Between the low deck and the high top of a dryer's hood lies a sloping wall that holds the control console. Distances run up the slope from its lower outer edge, and sideways from the middle.

- The wall rises at 34 degrees and is 214.6 mm long on the outside. It meets horizontal walls, 12 mm thick, at both ends.
- The polypropylene side walls hold it in rebates 412 mm apart and 12.25 mm wide.
- Console plate: 394 x 181 x 3 mm with 3 mm corners, centred at 109.5 mm. It lies flush and lifts out from above.
- Its M3 screws are 187 mm to each side, at 30 and 189 mm.
- The instruments behind the plate need 175 mm to each side, from 40 to 175 mm.
- An operator may lean on the console with 200 N.
- Ethanol, methanol and isopropanol get spilt here.
- Forty machines are built a year, with one wall each.

This wall is really a frame round the console plate. I make it from 12 mm polypropylene sheet, which resists the alcohols and can be welded to its neighbours. Both ends are sawn at 17 degrees, half of the 34 degree slope, so each joint is a true mitre.

The router then sinks a rebate of 395 x 182 mm, 3 mm deep. The plate lies flush in it with 0.5 mm of play all round. Inside that, an opening of 364 x 157 mm lets the instruments through and leaves a ledge 15.5 mm wide at the sides and 12.5 mm at the ends.

The ledge is 9 mm thick, enough for 6 mm threaded inserts in the four 4 mm holes. If the operator leans on one side of the plate, that ledge carries up to 200 N: 200 x 15.5 / (157 x 9² / 6) = 1.5 MPa, which is very little.

The opening's corners have a 22 mm radius because the screws sit there. It leaves about 11 mm of plastic beside each insert hole, where a square corner would leave 3 mm.

CAD program (build123d, mm):

```python
"""Hood slope."""

import math
from build123d import *

UP = (0, 0, 1)
DOWN = (0, 0, -1)
SIDES = (-1, 1)


def at(origin, z=UP, x=None):
    """The place of a piece whose own z and x point along z and x."""
    return Location(Plane(origin, x_dir=x, z_dir=z))


HOOD_X = 216
HOOD_T = 12
DECK_Z = 927
TOP_Z = 1047
SLOPE = 34
HOOD_INSIDE = HOOD_X - HOOD_T
REBATE_DEPTH = 2
HOOD_SPAN = 2 * (HOOD_INSIDE + REBATE_DEPTH)
SLOPE_L = (TOP_Z - DECK_Z) / math.sin(math.radians(SLOPE))
MITRE = HOOD_T * math.tan(math.radians(SLOPE / 2))
PLATE_W, PLATE_CORNER, PLATE_PLAY, PLATE_SCREW_X, INSERT_HOLE = 394, 3, 0.5, 187, 4
LEDGE_X, LEDGE_Y, LEDGE_CORNER = 15, 12, 22  # under the plate
CONSOLE_Y, CONSOLE_L, CONSOLE_T, CONSOLE_SCREW_Y = 109.5, 181, 3, 79.5
CONSOLE_SCREWS = [(x * PLATE_SCREW_X, CONSOLE_Y + y * CONSOLE_SCREW_Y) for x in SIDES for y in SIDES]


def holes(d, depth, places, along=UP):
    with Locations(*[at(Vector(start), along) for start in places]):
        Cylinder(d / 2, depth, align=(Align.CENTER, Align.CENTER, Align.MIN), mode=Mode.SUBTRACT)


def slab(width, length, radius, zs, middle=(0, 0), mode=Mode.ADD):
    with BuildSketch(Plane((*middle, zs[0]))) as outline:
        RectangleRounded(width, length, radius)
    extrude(outline.sketch, zs[1] - zs[0], mode=mode)


def plate_seat(length, thickness, middle, screws):
    """Rebate, opening and insert holes for a flush plate."""
    slab(PLATE_W + 2 * PLATE_PLAY, length + 2 * PLATE_PLAY, PLATE_CORNER + PLATE_PLAY, (-thickness, 0), (0, middle), Mode.SUBTRACT)
    slab(PLATE_W - 2 * LEDGE_X, length - 2 * LEDGE_Y, LEDGE_CORNER, (-HOOD_T, 0), (0, middle), Mode.SUBTRACT)
    holes(INSERT_HOLE, HOOD_T, screws, DOWN)


with BuildPart() as part:
    with BuildSketch(Plane.YZ):
        Polygon((-MITRE, -HOOD_T), (SLOPE_L - MITRE, -HOOD_T), (SLOPE_L, 0), (0, 0), align=None)
    extrude(amount=HOOD_SPAN / 2, both=True)
    plate_seat(CONSOLE_L, CONSOLE_T, CONSOLE_Y, CONSOLE_SCREWS)

result = part.part
```
